The tank deck of a batter dispenser has two cross rails, 175 mm apart face to face. We need the member that joins them at each side, 20 a year.

Measure x from the front cross rail's face to the rear, and z down from the top face, which is level with the cross rails. Both of those are 30 mm high.

M6 fixings are needed on one line along the middle of the top: two at x = 15 and 87 for a 2 mm deck plate, and one at x = 149 for a tank's shoulder screw. Corner brackets, 28 mm wide, need an M6 fixing on the outer side at x = 20 and on the inner side at x = 155, both at z = 15.

The rear cross rail is the fixed one. A full tank puts 36 N at x = 145, and the front rail with its pumps hangs on with 4.5 N at x = −30. Up to 40 mm of width is free.

All fixings lie on the middle lines of three faces of a bar 30 mm high. A 30 x 30 slotted profile in 6063-T6 has a slot on each of those lines, so nothing is drilled, and the tank's screw can be lined up with its tank before it is tightened.

The only operation is sawing to 175 mm. Both ends must be square, because they butt against the cross rails and set the deck's shape.

The load is small. About the rear rail's face it comes to 36 N × 30 mm + 4.5 N × 205 mm = 2.0 N m. A smaller section would carry that, but it would lose the common height with the cross rails and the 28 mm face that the brackets need.

The part in CadQuery (millimetres):

```python
"""Deck rail, drawn along z with its middle at the origin: the brief's x is z + 87.5 here, and its top face is y = 15."""

import cadquery as cq

CELL = 30
SLOT_W, SLOT_LIP, SLOT_ROOM, SLOT_WALL, SLOT_DEPTH = 8.2, 2.1, 16.5, 4.8, 9
CORE_D, CORNER_VOID_D, CORNER_VOID_IN, PROFILE_R = 6.8, 3.6, 3.4, 2
DECK_RAIL_L = 175

h = CELL / 2
floor = SLOT_ROOM / 2 - (SLOT_DEPTH - SLOT_WALL)
side = [(h + 1, SLOT_W / 2), (h - SLOT_LIP, SLOT_W / 2), (h - SLOT_LIP, SLOT_ROOM / 2), (h - SLOT_WALL, SLOT_ROOM / 2), (h - SLOT_DEPTH, floor)]
slot = cq.Workplane("XY").polyline(side + [(x, -y) for x, y in reversed(side)]).close().extrude(DECK_RAIL_L / 2, both=True)

rail = (
    cq.Workplane("XY")
    .box(CELL, CELL, DECK_RAIL_L)
    .edges("|Z")
    .fillet(PROFILE_R)
    .faces(">Z")
    .workplane()
    .hole(CORE_D)
    .faces(">Z")
    .workplane()
    .rarray(CELL - 2 * CORNER_VOID_IN, CELL - 2 * CORNER_VOID_IN, 2, 2)
    .hole(CORNER_VOID_D)
)
for angle in (0, 90, 180, 270):
    rail = rail.cut(slot.rotate((0, 0, 0), (0, 0, 1), angle))

result = rail
```
